Design the floor of a bench heater; 4,000 a year. Millimetres: x from the centreline, y forward from the rear, z up from the bench.

- Feet: 8 high, M3 screws from below, at (±74; 28, 222).
- Cover: 200 wide, lands at z 9.5 on flanges reaching in to x ±83.5. M3 threads at (±90; 16, 113, 210). It must be able to shift 0.5 each way.
- Heater posts: M3, at (±45; 56, 172), carrying 15 N of weight together.
- Lifter holder: M3 at (-8.5, 30) and (8.5, 52).
- Circuit board: clinched standoffs, 4.2 holes, at (-55, 39; 189, 227).
- Protective earth, as the heater runs on 230 V: M4 x 12 weld studs, upright on the floor, at (-26, 12) for the lead from the cover and (-46, 24) for the leads to the heater.
- Moulded front: meets you at y 242, M3-size screws at x ±75, z 33 and 88.
- Cable ties: floor (-76, 66), (-76, 176), (-65, 166); front x 12, z 68.

Screen the display in the front from the heater, but let plugged cables through around x 0, z 43. It is wiped with ethanol.

The floor and the screen can be one piece: a 1.5 mm DC01 blank, punched on a turret and bent once. The front wall is 160 mm wide and rises to z 94, so it shields the display and also takes all four screws of the moulded front. A 56 x 24 mm slot passes the plugs.

The floor is 193 mm wide. It supports the cover's flanges and stays 3.5 mm inside the cover's sides.

The six cover holes are 4 mm, which gives an M3 screw the 0.5 mm of shift. The other M3 clearance holes are 3.6 mm. For the feet, 1.5 mm of sheet would hold only three turns of thread, so drawn collars bring it to 2.8 mm. The cable ties pass under bridges lanced from the sheet, 3 mm high, which saves separate clips. The two earth studs need no holes and are not in the model; they are welded to the bare sheet before it is coated. Powder coating protects the steel, with the threads and the earth studs masked.

The model, in CadQuery:

```python
"""Base."""

import math

import cadquery as cq

CASE_D = 242
SHEET, BEND_R = 1.5, 1.5
EDGE_R = BEND_R + SHEET
FOOT_H = 8
FLOOR = FOOT_H + SHEET
BASE_W = 193
CASE_SCREWS = [(x, y) for x in (-90, 90) for y in (16, 113, 210)]
FEET = [(x, y) for x in (-74, 74) for y in (28, 222)]
COLLAR_H = 1.3  # drawn collars, tapped M3
CLEAR_M3, CASE_HOLE = 3.6, 4
WALL_W, WALL_TOP = 160, 94  # the base's front wall screens the display from the heat
CABLE_WINDOW, CABLE_WINDOW_Z = (56, 24), 43
BRIDGE, BRIDGES, WALL_BRIDGE = (18, 4, 3), [(-76, 66), (-76, 176), (-65, 166)], (12, 68)  # for cable ties
WELL_Y = 114
POSTS = [(x, y) for x in (-45, 45) for y in (-58, 58)]
HOLDER_Y = 4
HOLDER_SCREWS = [(-8.5, 26), (8.5, 48)]
BEZEL_BOSSES = [(x, z) for x in (-75, 75) for z in (33, 88)]
POWER_AT = (-8, 208)
CLINCH_D = 4.2
POWER_HOLES = [(x, y) for x in (-47, 47) for y in (-19, 19)]
FRONT = cq.Plane((0, CASE_D, 0), (-1, 0, 0), (0, 1, 0))

long, wide, high = BRIDGE

# floor
base = cq.Workplane("XY", origin=(0, 0, FOOT_H)).box(
    BASE_W, CASE_D - EDGE_R, SHEET, centered=(True, False, False)
)
for (x, y), points, diameter in [
    ((0, 0), CASE_SCREWS, CASE_HOLE),
    ((0, HOLDER_Y), HOLDER_SCREWS, CLEAR_M3),
    ((0, WELL_Y), POSTS, CLEAR_M3),
    (POWER_AT, POWER_HOLES, CLINCH_D),
]:
    holes = cq.Workplane("XY", origin=(x, y, FOOT_H)).pushPoints(points).circle(diameter / 2).extrude(SHEET)
    base = base.cut(holes)

# bend and front wall
bend_y, bend_z = CASE_D - EDGE_R, FOOT_H + EDGE_R
diagonal = math.sqrt(0.5)
front_wall = (
    cq.Workplane("YZ")
    .moveTo(bend_y, FOOT_H)
    .threePointArc((bend_y + EDGE_R * diagonal, bend_z - EDGE_R * diagonal), (CASE_D, bend_z))
    .lineTo(CASE_D, WALL_TOP)
    .lineTo(CASE_D - SHEET, WALL_TOP)
    .lineTo(CASE_D - SHEET, bend_z)
    .threePointArc((bend_y + BEND_R * diagonal, bend_z - BEND_R * diagonal), (bend_y, FLOOR))
    .close()
    .extrude(WALL_W / 2, both=True)
)
openings = (
    cq.Workplane(FRONT)
    .pushPoints(BEZEL_BOSSES)
    .circle(CLEAR_M3 / 2)
    .moveTo(0, CABLE_WINDOW_Z)
    .slot2D(*CABLE_WINDOW)
    .extrude(-SHEET)
)
base = base.union(front_wall.cut(openings))

# bridges
planes = [cq.Plane((x, y, FLOOR), (0, 1, 0), (1, 0, 0)) for x, y in BRIDGES]
planes.append(cq.Plane((WALL_BRIDGE[0], CASE_D - SHEET, WALL_BRIDGE[1]), (1, 0, 0), (0, 0, -1)))
for across in planes:
    bridge = (
        cq.Workplane(across)
        .polyline([(-long / 2, 0), (long / 2, 0), (long / 2 - high, high), (high - long / 2, high)])
        .close()
        .extrude(wide / 2, both=True)
    )
    base = base.union(bridge).cut(bridge.translate(across.yDir * -SHEET))

# collars for the feet
feet = cq.Workplane("XY", origin=(0, 0, FOOT_H)).pushPoints(FEET)
base = base.union(feet.circle((3 + SHEET) / 2).extrude(SHEET + COLLAR_H))
base = base.cut(
    cq.Workplane("XY", origin=(0, 0, FOOT_H)).pushPoints(FEET).circle(1.5).extrude(SHEET + COLLAR_H)  # M3
)

result = base
```
